This part holds a steering servo on the chassis of a 1/10 buggy and continues the car's side guard. Datum: the servo's output axis at the chassis face; x across, y along, in mm.

- Servo body: x ±10, y -30 to 10, base at z 0.5. Its tabs rest at z 27.5; M3 screws at (±5, -34) and (±5, 14) reach 7 below that.
- Chassis: M3 screws from below at (±5, -34), (5, 14), (13.7, -20) and (13.7, 14).
- The servo is lowered in with its lead attached. The lead's boot is 3.4 wide, at x 0, from z 5.7 up, and stands 3 out of the end at y 10.
- Guard: from (-9.9, -38.4) to (-29.5, 1.9), 15 high at that end, lapping the chassis edge by 2.
- A low edge, 2.5 high, runs along y -38 to x 27.
- The body's +x side needs cooling air.
- Load: 110 N along y, from the steering arm's ball at x -20.4, z 34.2. Mud and knocks.
- 1,500 a year.

Posts, walls and bosses all stand upright, so one moulding in PA6-GF30 can hold them, from a mould that opens straight up and down. That asks for 0.6 degree of draft: walls are 2.4 mm at the foot and 1.8 at the top.

The load tips the mount with 110 N x 34.2 mm = 3.8 N m, so columns run the full height from chassis to tabs. Their holes are cored 13 mm deep from both ends, 2.6 mm at the mouth, and the M3 screws form their own threads.

The boot drops through a slot about 3.8 mm wide at the bottom and 4.3 at the top. The post at (-5, 14) has no chassis screw below it. It is 10 mm high and stands on a leg, whose outer face leans 3 degrees because the mould's halves shut on each other there. The side wall dips to 15 mm to let air reach the body.

CAD program (CadQuery, mm):

```python
"""Mount. Here z = 0 is the lower edge of the guard's skirt, 2 below the chassis face."""

import math
import cadquery as cq

SERVO_Z = 2.5  # the servo's base, above z = 0
WIDTH = 20
CENTRE_Y = -10  # the case's middle, from the output axis
TAB_Z = 27
TAB_PITCH_X = 10
TAB_PITCH_Y = 48
TAB_HOLES = [(i * TAB_PITCH_X / 2, CENTRE_Y + j * TAB_PITCH_Y / 2) for j in (-1, 1) for i in (-1, 1)]
CHASSIS_Z, MOUNT_TOP, WALL, DRAFT, RIM_R = 2, SERVO_Z + TAB_Z, 2.4, 0.6, 0.5
END_Y, GUARD_X, SIDE_X, MOUNT_CORNER_R, SKIRT_END_X = -38.4, -9.9, 13.3, 2.2, -9.5
GUARD_ANGLE, GUARD_L, GUARD_HIGH_L, GUARD_SLOPE_L, GUARD_LOW, GUARD_TIP_R = 26, 44.8, 14.8, 11.8, 17, 1.8
RAIL_END, RAIL_H = 27, 2.5
COLUMN_D, POST_D, POST_H, BRIDGE_T, WEB_L, ROOT_R = 6.8, 7.6, 10, 2.6, 3.8, 0.6
LEAD_SLOT_W, SILL_Z, LEG_X, POST_FLOOR = 4.4, 6.5, -5, 1.5  # boot and lead drop through a slot between the far posts; the outer post stands on a leg behind the case
LEG_DRAFT = 3  # the mould's halves shut on each other in the plane of the leg's outer face
SIDE_BOSSES = [(13.7, -20), (13.7, TAB_HOLES[-1][1])]
FLARE_Y, FLARE_OUT, SIDE_DIP = -29.5, 1.8, (-15, -8, 2, 9)
PILOT_D = 2.6
PILOT_DEPTH = 13


def level(z):
    return cq.Workplane("XY", origin=(0, 0, z))


def polar(radius, degrees):
    return (radius * math.cos(math.radians(degrees)), radius * math.sin(math.radians(degrees)))


def guard_plane():
    """The guard wall's outer face: x runs along it from the corner, y up, z into the wall."""
    along = cq.Vector(*polar(1, 90 + GUARD_ANGLE))
    return cq.Plane((GUARD_X, END_Y, 0), xDir=along, normal=along.cross(cq.Vector(0, 0, 1)))


def guard_point(along, depth):
    """A point in plan, from its place along the guard wall and its depth in it."""
    return guard_plane().toWorldCoords((along, 0, depth)).toTuple()[:2]


def wall_plan(inset=0):
    """Guard wall, end wall and side wall: at the chassis, or higher up, where the draft has taken inset off each face."""
    far, mitre = SIDE_BOSSES[1][1], math.tan(math.radians(45 - GUARD_ANGLE / 2))
    outer, inner = (
        [
            (SIDE_X - depth, far),
            (SIDE_X - depth, END_Y + depth),
            (GUARD_X + depth * mitre, END_Y + depth),
            guard_point(GUARD_L - inset, depth),
        ]
        for depth in (inset, WALL - inset)
    )
    inner_y = END_Y + WALL - inset
    inner_corners = cq.selectors.BoxSelector((GUARD_X, inner_y - 0.01, -1), (SIDE_X, inner_y + 0.01, 1))
    return (
        cq.Sketch()
        .polygon([*outer[::-1], *inner, outer[-1]])
        .vertices("<Y")
        .fillet(MOUNT_CORNER_R - inset)
        .reset()
        .vertices(inner_corners)
        .fillet(RIM_R + inset)
        .reset()
    )


def post_underside():
    """Under the outer far post: level, then down its leg to the chassis, as x and z."""
    low = MOUNT_TOP - POST_H
    return [(-WIDTH / 2, low), (LEG_X, low), (LEG_X + (low - CHASSIS_Z) * math.tan(math.radians(LEG_DRAFT)), CHASSIS_Z)]


def chassis_holes():
    return [*TAB_HOLES[:2], TAB_HOLES[3], *SIDE_BOSSES]


rise, lean = MOUNT_TOP - CHASSIS_Z, math.tan(math.radians(DRAFT))
far, (boss_x, boss_y) = SIDE_BOSSES[1][1], SIDE_BOSSES[0]


def cones(points, diameter, height, z=CHASSIS_Z, up=1):
    """Drafted pins that stand on z, or hang from it with up = -1."""
    return cq.Workplane().newObject(
        [
            cq.Solid.makeCone(diameter / 2, diameter / 2 - height * lean, height, cq.Vector(x, y, z), cq.Vector(0, 0, up))
            for x, y in points
        ]
    )


mount = (
    level(CHASSIS_Z)
    .placeSketch(wall_plan(), wall_plan(rise * lean).moved(cq.Location((0, 0, rise))))
    .loft(ruled=True)
)

# The guard wall drops to the height of the buggy's side guard, and the side wall dips to bare the fins
guard_drop = (
    cq.Workplane(guard_plane())
    .polyline(
        [
            (GUARD_HIGH_L, MOUNT_TOP),
            (GUARD_HIGH_L + GUARD_SLOPE_L, GUARD_LOW),
            (GUARD_L, GUARD_LOW),
            (GUARD_L, MOUNT_TOP),
        ]
    )
    .close()
    .extrude(2 * WALL, both=True)
)
side_dip = (
    cq.Workplane("YZ", origin=(SIDE_X, 0, 0))
    .polyline(list(zip(SIDE_DIP, (MOUNT_TOP, GUARD_LOW, GUARD_LOW, MOUNT_TOP))))
    .close()
    .extrude(2 * WALL, both=True)
)
mount = mount.cut(guard_drop).cut(side_dip)
mount = (
    mount.edges()
    .filter(lambda e: e.Center().z > GUARD_LOW - 0.1 and e.Length() < WALL and e.Center().x < GUARD_X - WALL)
    .fillet(GUARD_TIP_R)
)
mount = (
    mount.edges()
    .filter(
        lambda e: e.Center().z > GUARD_LOW - 0.1
        and e.Length() > 4 * WALL
        and abs(guard_plane().toLocalCoords(e.Center()).z) < WALL / 2
    )
    .fillet(RIM_R)
)

# Skirt that laps the chassis's edge, and the rail
skirt_plan = (
    wall_plan()
    .push([(SKIRT_END_X + GUARD_L / 2, 0)])
    .rect(GUARD_L, 2 * GUARD_L, mode="s")
    .reset()
)
mount = mount.union(cq.Workplane().placeSketch(skirt_plan).extrude(CHASSIS_Z))
rail = (
    level(CHASSIS_Z)
    .moveTo(SIDE_X - WALL, END_Y)
    .rect(RAIL_END - SIDE_X + WALL, WALL, centered=False)
    .extrude(RAIL_H, taper=DRAFT)
    .faces(">Z")
    .edges("not <X")
    .fillet(RIM_R)
)
mount = mount.union(rail)

# Columns under the near tab, and bosses for the chassis screws; the side wall flares out to the first
mount = mount.union(cones(TAB_HOLES[:2] + SIDE_BOSSES, COLUMN_D, rise))
flare = (
    level(CHASSIS_Z)
    .polyline(
        [
            (SIDE_X - WALL + RIM_R, FLARE_Y),
            (SIDE_X - RIM_R, FLARE_Y),
            (SIDE_X + FLARE_OUT, boss_y - COLUMN_D / 4),
            (SIDE_X - WALL + RIM_R, boss_y - COLUMN_D / 4),
        ]
    )
    .close()
    .extrude(rise, taper=DRAFT)
)
mount = mount.union(flare)

# A web shuts the narrow wedge between the guard wall and its column
web = (
    level(CHASSIS_Z)
    .polyline(
        [
            guard_point(WEB_L, WALL - 2 * RIM_R),
            guard_point(WALL / 2, WALL - 2 * RIM_R),
            (TAB_HOLES[0][0], END_Y + WALL / 2),
            TAB_HOLES[0],
        ]
    )
    .close()
    .extrude(rise, taper=DRAFT)
)
mount = mount.union(web)

# Bridge with two posts under the far tab
mount = mount.union(cones(TAB_HOLES[2:], POST_D, rise))
bridge = (
    level(CHASSIS_Z)
    .moveTo(TAB_HOLES[2][0], far)
    .rect(boss_x - TAB_HOLES[2][0], BRIDGE_T, centered=(False, True))
    .extrude(rise, taper=DRAFT)
)
mount = mount.union(bridge)

# Blends where columns and posts meet the walls
mount = (
    mount.edges("%BSPLINE")
    .filter(lambda e: -TAB_PITCH_X / 2 <= e.Center().x <= RAIL_END and e.BoundingBox().zlen > POST_H / 2)
    .filter(lambda e: any(math.dist(e.Center().toTuple()[:2], hole) < POST_D / 2 for hole in TAB_HOLES + SIDE_BOSSES))
    .fillet(ROOT_R)
)

# The lead's slot is open to the top, so that the servo drops straight in; the outer post is cut back to its leg
slot = (
    cq.Sketch()
    .push([(0, SILL_Z + rise / 2)])
    .trapezoid(LEAD_SLOT_W - 2 * rise * lean, rise, 90 + DRAFT)
    .reset()
    .vertices("<Y")
    .fillet(ROOT_R)
    .reset()
    .polygon([(-WIDTH / 2, CHASSIS_Z), *post_underside()[::-1], (-WIDTH / 2, CHASSIS_Z)])
)
mount = mount.cut(cq.Workplane("XZ", origin=(0, far, 0)).placeSketch(slot).extrude(POST_D, both=True))

# Cored holes, in which the M3 screws form their threads
mount = (
    mount.cut(cones(chassis_holes(), PILOT_D, PILOT_DEPTH))
    .cut(cones(chassis_holes(), PILOT_D, PILOT_DEPTH, MOUNT_TOP, -1))
    .cut(cones([TAB_HOLES[2]], PILOT_D, POST_H - POST_FLOOR, MOUNT_TOP, -1))
)

result = mount
```
